One side of our pool robot holds the gearbox and sinks first. Design a float that gives at least 0.35 N m of lift moment about the robot's centre line, in fresh water, down to 5 m.

It stands on a flat deck 124 mm long. Two pegs on the deck locate it: 60 mm apart, 14 mm high, tapering from 8.0 to 7.7 mm. They lie 142 mm out from the centre line. The deck ends 23 mm further out, and the side wall below it drops almost straight. A fixed shroud on that wall begins 42 mm below the deck.

The shell closes over everything. Stay under 22 mm above the deck as far as 24 mm outboard of the pegs, then under a line falling to 4 mm at 57 mm outboard, where the room ends. The float must go in by hand and stay put. We build 30,000 robots a year.

Lift counts most far from the centre line, so most of this float hangs outside the deck. The upper part is 124 x 66 x 21 mm, about half of it on the deck, and its top slopes down to 3 mm at the outer edge to clear the shell. An apron 32 mm wide drops 39 mm beside the wall and stops 3 mm above the shroud.

The volume is about 0.27 l, centred some 170 mm out. That gives 2.6 N x 0.17 m = 0.44 N m, less a little for the foam's own weight.

Closed-cell beads, fused in a mould, do not soak up water and form this stepped block in one shot. The sides have 2 to 3° of draft and the edges are rounded.

The two blind holes are 7.4 mm at the mouth, smaller than the pegs, so the foam grips them. The shell then keeps it from rising.

The model, in CadQuery:

```python
"""Body float."""

import cadquery as cq

BODY_FLOAT = (124, 66, 21)
FLOAT_PEG_X = 30
FLOAT_R, FLOAT_HEEL, FLOAT_EAVES, FLOAT_APRON = 12, 10, 3, (32, 39)  # its corners; its edge inboard of the pegs; the height of its outer edge; width and depth of what hangs beside the chassis


def oblong(x, y, r):
    return cq.Sketch().rect(x, y).vertices().fillet(r)


def make_body_float():
    """It hangs over the deck's edge, where its lift has the longest arm, and trims the flooded robot level. Its top slopes with the dome."""
    (length, width, height), (apron, drop) = BODY_FLOAT, FLOAT_APRON
    edge = FLOAT_HEEL - width

    foam = (
        cq.Workplane("XY", origin=(0, edge + width / 2, 0))
        .placeSketch(oblong(length, width, FLOAT_R))
        .extrude(height, taper=3)
    )
    slope = (
        cq.Workplane("YZ")
        .polyline([(edge, FLOAT_EAVES), (edge + apron, height), (edge, height)])
        .close()
        .extrude(length, both=True)
    )
    foam = foam.cut(slope)
    foam = foam.edges().filter(lambda e: e.BoundingBox().zmin > FLOAT_EAVES / 2).fillet(4)

    hanging = (
        cq.Workplane("XY", origin=(0, edge + apron / 2, 0))
        .placeSketch(oblong(length, apron, FLOAT_R))
        .extrude(-drop, taper=2)
    )
    foam = foam.union(hanging).faces("<Z").edges().fillet(4)

    pegs = (
        cq.Workplane("XY")
        .pushPoints([(FLOAT_PEG_X, 0), (-FLOAT_PEG_X, 0)])
        .circle(7.4 / 2)
        .extrude(15, taper=1.5)
    )
    return foam.cut(pegs)


result = make_body_float()
```
